A belt from a servo drives the input of a hollow reducer in a robot wrist. This is the pulley on that input.

Requirements, measured outward from the input's end face:
- The input is a Ø33.96 spigot with a 21 bore and three M3 threads, 5.3 deep, on a Ø27.5 circle. The reducer's housing lies 6 behind the datum.
- Belt: GT3, 3 mm pitch, 9 wide, its middle at 9.
- The motor pulley has 30 teeth, and the drive steps down by 1.6.
- A Ø19 tube, which turns slowly with the wrist, passes through the input and out to 5.5; a Ø8 hub goes on from there.
- Another pulley turns at its own speed from 15 outward.
- Peak torque 2.1 N m at up to 3,400 rpm, with frequent reversals.
- 60 a year, so no special tooling.

A step of 1.6 from 30 teeth gives 48, or Ø45.1 over the tips. At 3,400 rpm with reversals a light pulley saves motor torque, so it is aluminium: turned, drilled and bored. The belt grooves are milled with a small cutter, half from each side, which saves a special hob. The toothed part is 10 wide for the 9 belt, from 4 to 14, and leaves 1 to the next pulley.

A Ø40 hub reaches 3 over the spigot and centres on it with a Ø34 seat. It stays 3 clear of the reducer's housing. The 21 bore clears the Ø19 tube by 1 all round.

Three M3 screws carry the torque by friction: 3 × 3.3 kN × 0.15 × 13.75 mm is about 20 N m, against 2.1. Their heads lie in a Ø35 recess, 4 deep, so they cannot touch the next pulley. Under the grooves 3.9 of wall is left round that recess.

The part in CadQuery (millimetres):

```python
"""Bend pulley. It turns about Y, and the origin is the wrist's centre: the input's end face lies at y = -124.5, and outward is -Y."""

import math
import cadquery as cq

LEAD_IN = 0.5  # chamfer on pilots, seats and shaft ends
SCREW_CLEARANCE = 3.4
SCREW_CIRCLE = 27.5
INPUT_BORE, INPUT_SEAT = 21, 34

BELT_PITCH = 3
BELT_WIDTH = 9
BELT_FORM = (0.76, 1.14, 0.85, 0.25, 9)
TEETH, MIDDLE = 48, -133.5

BEND_INPUT = -124.5
PULLEY_WIDTH = BELT_WIDTH + 1
BEND_HUB_D, BEND_HUB_END = 40, BEND_INPUT + 3  # the hub centres the bend pulley on the reducer's input
BEND_RECESS_D, BEND_RECESS = 35, -134.5  # sinks the heads of its screws clear of the turn pulley: diameter, and y of the floor


def polar(radius, angle):
    return radius * math.cos(math.radians(angle)), radius * math.sin(math.radians(angle))


def pulley_d(teeth):
    """Over the teeth."""
    return teeth * BELT_PITCH / math.pi - BELT_FORM[0]


def pulley_outline(plane, teeth):
    """Belt grooves, the first one on +x: a round floor, flanks that flare, and rounded tips."""
    _, depth, groove, tip, flare = BELT_FORM
    outside = pulley_d(teeth) / 2
    along, across = cq.Vector(*polar(1, flare)), cq.Vector(*polar(1, flare + 90))
    foot = cq.Vector(outside - depth + groove, 0) + across * groove
    centre = foot + across * tip
    reach = centre.dot(along)
    centre += along * (math.sqrt(reach**2 - centre.Length**2 + (outside - tip) ** 2) - reach)
    side = [
        foot,
        centre - across * tip,
        centre + (centre.normalized() - across).normalized() * tip,
        centre.normalized() * outside,
    ]
    side = [(p.Length, math.degrees(math.atan2(p.y, p.x))) for p in side]

    step = 360 / teeth
    shape = plane.moveTo(*polar(*side[0]))
    for k in range(teeth):
        middle = k * step
        rise = [polar(r, middle + a) for r, a in side]
        fall = [polar(r, middle + step - a) for r, a in reversed(side)]
        next_foot = polar(side[0][0], middle + step + side[0][1])
        shape = (
            shape.lineTo(*rise[1])
            .threePointArc(rise[2], rise[3])
            .threePointArc(polar(outside, middle + step / 2), fall[0])
            .threePointArc(fall[1], fall[2])
            .lineTo(*fall[3])
            .threePointArc(polar(outside - depth, middle + step), next_foot)
        )
    return shape.close()


inner, outer = MIDDLE + PULLEY_WIDTH / 2, MIDDLE - PULLEY_WIDTH / 2

# XZ faces -Y, so negative lengths run towards +Y
pulley = pulley_outline(cq.Workplane("XZ", origin=(0, outer, 0)), TEETH).extrude(outer - inner)

hub = (
    cq.Workplane("XZ", origin=(0, inner, 0))
    .circle(BEND_HUB_D / 2)
    .extrude(inner - BEND_HUB_END)
    .faces(">Y")
    .edges()
    .chamfer(LEAD_IN)
)

# recess for the screw heads, through bore, and seat on the input, with lead-ins at both mouths
bore = (
    cq.Workplane("XY")
    .polyline([
        (0, outer),
        (BEND_RECESS_D / 2 + LEAD_IN, outer),
        (BEND_RECESS_D / 2, outer + LEAD_IN),
        (BEND_RECESS_D / 2, BEND_RECESS),
        (INPUT_BORE / 2, BEND_RECESS),
        (INPUT_BORE / 2, BEND_INPUT),
        (INPUT_SEAT / 2, BEND_INPUT),
        (INPUT_SEAT / 2, BEND_HUB_END - LEAD_IN),
        (INPUT_SEAT / 2 + LEAD_IN, BEND_HUB_END),
        (0, BEND_HUB_END),
    ])
    .close()
    .revolve(360, (0, 0, 0), (0, 1, 0))
)

screws = (
    cq.Workplane("XZ", origin=(0, BEND_RECESS, 0))
    .polarArray(SCREW_CIRCLE / 2, 0, 360, 3)
    .circle(SCREW_CLEARANCE / 2)
    .extrude(BEND_RECESS - BEND_INPUT)
)

result = pulley.union(hub).cut(bore).cut(screws)
```
